This frame ties the wheels, castors and foot-operated lifts of a pushed floor scrubber to its water tank. Datum: floor under the axle's middle; x left, y back, z up, in mm.

- Tank underside at z 190, with M8 threads at x ±141, y −100, 60 and 262.
- A 20 mm axle crosses both sides at y 0, z 87.5, with 1,100 N per wheel.
- A 336 mm lift shaft is bolted between the sides by M8 at y −45, z 142.
- Castor seats are welded beneath at x ±122, y 100 to 224, 2 kN each. The castors swing a 90 mm radius about y 162, up to z 120.
- A pedal gate is welded on at y 292. A lug for the brush lift's link is welded on top at x 77 to 81, y 24 to 76, and two pedal bearers beneath the top at x 7.5 and 44.5, y −38 to −12.
- Keep open x −100 to 70 behind y −10, and x 66 to 77 ahead of y −75.
- A 14 mm hose passes the left side at y 232, z 163.
- M5 screws rise at (−86, −78), (−42, −78), (−4, −113) and (40, −113).
- Wet use; 1,500 a year.

The tank needs a flat seat and the two shafts need a pair of parallel plates. One sheet of 4 mm S235, laser-cut and bent into an inverted U, gives all three without a welded corner. It is 344 mm wide, so the 336 mm shaft fits between its sides, and 422 mm long.

The sides are deep only where they carry load. They reach down to z 62 at the axle, which leaves 15 mm of steel under its 20.3 mm hole. Behind, they rise to z 145, so the castors can swing beneath them.

The top has a slot 174 mm wide, open to the rear, for the pedals and the water hose, which rises through it. A 15 mm notch in the front edge clears the deck's link. The tank bolts have 10 mm holes, which take up the spread of threads set in a large tank. The hose hole is 18 mm and pierces the left side only. Powder coat protects the steel from water.

The part in FreeCAD (millimetres):

```python
"""Chassis."""

import math
import FreeCAD as App
import Part
from FreeCAD import Vector

TANK_FLOOR = 190
CHASSIS_HALF, CHASSIS_T, CHASSIS_Y, CHASSIS_SLOT = 172, 4, (-130, 292), (-102, 72, -12)
CHASSIS_BOLTS = [(x, y) for x in (-141, 141) for y in (-100, 60, 262)]
WHEEL_D = 175
AXLE_Z = WHEEL_D / 2
AXLE_D = 20
LIFT_AT = (-45, 142)
ARM_T = 8
LINK_FACE = 77
LINK_NOTCH = -70
FILTER_AT = (209, 232)
FILTER_OUT = 163
VALVE_AT, PUMP_AT, UNIT_SCREW = (-64, -108), (18, -143), 22
FOOT_HOLES = [(-UNIT_SCREW, 30), (UNIT_SCREW, 30)]


def place(axis, u, v, w):
    """The point (u, v) at w along X (u, v are y, z), Y (x, z) or Z (x, y)."""
    return {"X": Vector(w, u, v), "Y": Vector(u, w, v), "Z": Vector(u, v, w)}[axis]


def outline(spots, radii):
    """A face from corners, each rounded by its radius."""
    corners = []
    for k, p in enumerate(spots):
        r = radii[k]
        if not r:
            corners.append((p,))
            continue
        a = (p - spots[k - 1]).normalize()
        b = (spots[(k + 1) % len(spots)] - p).normalize()
        half = a.getAngle(b) / 2
        inward = (b - a).normalize()
        corners.append((p - a * (r * math.tan(half)), p + inward * (r * (1 / math.cos(half) - 1)), p + b * (r * math.tan(half))))
    edges = []
    for c, d in zip(corners, corners[1:] + corners[:1]):
        if len(c) > 1:
            edges.append(Part.Arc(*c).toShape())
        edges.append(Part.LineSegment(c[-1], d[0]).toShape())
    return Part.Face(Part.Wire(edges))


def prism(axis, points, a, b):
    """Extrudes corners (u, v) or (u, v, radius) from a to b along X (drawn in y, z), Y (x, z) or Z (x, y)."""
    spots = [place(axis, p[0], p[1], a) for p in points]
    radii = [p[2] if len(p) > 2 else 0 for p in points]
    return outline(spots, radii).extrude(place(axis, 0, 0, b - a))


def holes(axis, spots, d, a, b):
    """Cylinders from a to b along an axis, at spots given as for prism."""
    return [Part.makeCylinder(d / 2, b - a, place(axis, u, v, a), place(axis, 0, 0, 1)) for u, v in spots]


UNIT_SCREWS = [(at[0] + x, at[1] + y) for at in (VALVE_AT, PUMP_AT) for x, y in FOOT_HOLES]

t, half, (y0, y1), (x0, x1, slot_y) = CHASSIS_T, CHASSIS_HALF, CHASSIS_Y, CHASSIS_SLOT

# bent sheet, t inside each bend
chassis = prism("Y", [
    (-half, 55), (-half, TANK_FLOOR, 2 * t), (half, TANK_FLOOR, 2 * t), (half, 55),
    (half - t, 55), (half - t, TANK_FLOOR - t, t), (t - half, TANK_FLOOR - t, t), (t - half, 55),
], y0, y1)
chassis = chassis.common(prism("X", [(y0, 200), (y0, 158, 10), (-78, 112, 30), (-34, 62, 22), (34, 62, 22), (92, 145, 30), (y1, 145), (y1, 200)], -200, 200))

cuts = [
    prism("Z", [(x0, slot_y, 12), (x1, slot_y, 12), (x1, y1 + 5), (x0, y1 + 5)], 180, 200),
    prism("Z", [(LINK_FACE - ARM_T - 5, y0 - 5), (LINK_FACE + 2, y0 - 5), (LINK_FACE + 2, LINK_NOTCH, 6), (LINK_FACE - ARM_T - 5, LINK_NOTCH, 6)], 180, 200),
]
cuts += holes("X", [(0, AXLE_Z)], AXLE_D + 0.3, -200, 200)
cuts += holes("X", [LIFT_AT], 8.5, -200, 200)
cuts += holes("X", [(FILTER_AT[1], FILTER_OUT)], 18, 150, 200)
cuts += holes("Z", CHASSIS_BOLTS, 10, 180, 200)
cuts += holes("Z", UNIT_SCREWS, 5.5, 180, 200)

result = chassis.cut(cuts).removeSplitter()
Part.show(result)
```
